The elbow of a robot arm needs its pin. It joins a fork to the forearm, and also carries a levelling bracket outside the fork. Zero is the fork's middle plane; the bracket is on the plus side.

- Fork cheeks from 63.5 to 79.4 mm on both sides, bored 50 mm. The minus cheek has four M5 threads on a 61 mm circle.
- Forearm: two taper roller bearings, 40 mm bore, between 34 and 53 mm on each side; lip seals for 50 mm from 53 to 61. Between the bearings' inner rings, a spacer of 40.8 mm bore and a pack of shims take the lid's force past the rollers; the spacer has 4 mm holes for the grease.
- On the plus side a sleeve of 40 mm bore fills the cheek, out to 87.4 mm.
- Bracket: two ball bearings, 40 mm bore, with a spacer between their inner rings, the outer one ending at 136.7 mm. A lid on the pin's end must clamp the whole row.
- Loads: 24 kN from the forearm; 6 kN from the bracket at 107 mm.
- The taper bearings are greased from outside, in dusty air.
- 60 a year.

Half of the 24 kN bends the pin between a bearing, at about 43 mm, and a cheek, at 71: 12 x 28 = 336 N m. The bracket adds at most 6 x 36 = 216. In a 40 mm pin that is 88 MPa together, so the bearings' bore can set the diameter all the way. The steel is 42CrMo4, turned, hardened and tempered, and ground where the rings sit and where the seal runs.

On the minus side the pin steps up to 49.98 mm. That step fits the cheek, is the seal's running surface, and ends at 53 mm as the shoulder for the first bearing. A head, 74 x 8 mm, takes the four M5 screws, so the pin can't turn or wander.

The other end stops at 136.2 mm, half a millimetre short of the last bearing, so the lid presses on the ring and not on the pin. An M10 thread holds the lid. Grease enters by a nipple in the head and leaves by a 4 mm cross hole at -20 mm, between the taper bearings.

The part in OpenSCAD (millimetres):

```openscad
// Elbow pin.

$fn = 96;

T13 = 12.7;
T16 = 15.88;
PITCH = 1.5;  // M10
CLEAR = 5.5;  // M5
LEAD_IN = 1;
SLIP = 0.02;  // taken off a shaft that is pushed in by hand

ARM_WIDE = 127;
CHEEK_X = ARM_WIDE / 2 + T16;
BOSS_X = 61;
PIN = 40;
CAP_D = 74;
CAP_SPIGOT = 50;
SEAL_T = 8;
SIDE_BEARING = [40, 68, 15];
PIN_HEAD = 8;
KEEPER_SCREWS = 61;
GREASE_HOLE = 4;
GREASE_AT = -20;
NIPPLE_THREAD = 6;
PIN_NIPPLE = [10, 1];
CONE_X = BOSS_X - SEAL_T;
SLEEVE_X = CHEEK_X + 8;
EAR_X = SLEEVE_X + 1;
BRACKET_X = 125;
HUB_LONG = BRACKET_X + T13 + 3 - EAR_X;
OUTER_BEARING_X = EAR_X + HUB_LONG - SIDE_BEARING[2] - 4;

start = -CHEEK_X - PIN_HEAD;
end = OUTER_BEARING_X + SIDE_BEARING[2] - 0.5;
eps = 0.01;

// The turned pin; its outside corners are chamfered.
module turned_pin() {
    head = CAP_D / 2;
    spigot = (CAP_SPIGOT - SLIP) / 2;
    pin = PIN / 2;
    rotate_extrude()
        polygon([
            [0, start],
            [head - LEAD_IN, start],
            [head, start + LEAD_IN],
            [head, -CHEEK_X - LEAD_IN],
            [head - LEAD_IN, -CHEEK_X],
            [spigot, -CHEEK_X],
            [spigot, -CONE_X - LEAD_IN],
            [spigot - LEAD_IN, -CONE_X],
            [pin, -CONE_X],
            [pin, end - LEAD_IN],
            [pin - LEAD_IN, end],
            [0, end]
        ]);
}

// Blind thread down from z = 0, drilled three pitches deeper.
module tapped(size, depth) {
    translate([0, 0, -depth])
        cylinder(d = size, h = depth + eps);
    translate([0, 0, -depth - 3 * PITCH])
        cylinder(d = size - PITCH, h = depth + 3 * PITCH + eps);
}

module grease_way() {
    nipple = PIN_NIPPLE[0] / 2;
    core = PIN_NIPPLE[0] - PIN_NIPPLE[1];
    floor_z = GREASE_AT + GREASE_HOLE / 2;
    thread_end = start + NIPPLE_THREAD + 3;
    rotate_extrude()
        polygon([
            [0, start - eps],
            [nipple, start - eps],
            [nipple, thread_end],
            [core / 2, thread_end],
            [core / 2, floor_z],
            [0, floor_z + 0.18 * core]  // the drill's point
        ]);
    translate([0, 0, GREASE_AT])
        rotate([0, 90, 0])
            cylinder(d = GREASE_HOLE, h = PIN / 2 + eps);
}

module keeper_holes() {
    for (angle = [45 : 90 : 315])
        rotate([0, 0, angle])
            translate([KEEPER_SCREWS / 2, 0, start - eps])
                cylinder(d = CLEAR, h = PIN_HEAD + 2 * eps);
}

module elbow_pin() {
    difference() {
        turned_pin();
        translate([0, 0, end])
            tapped(10, 24);
        grease_way();
        keeper_holes();
    }
}

elbow_pin();
```
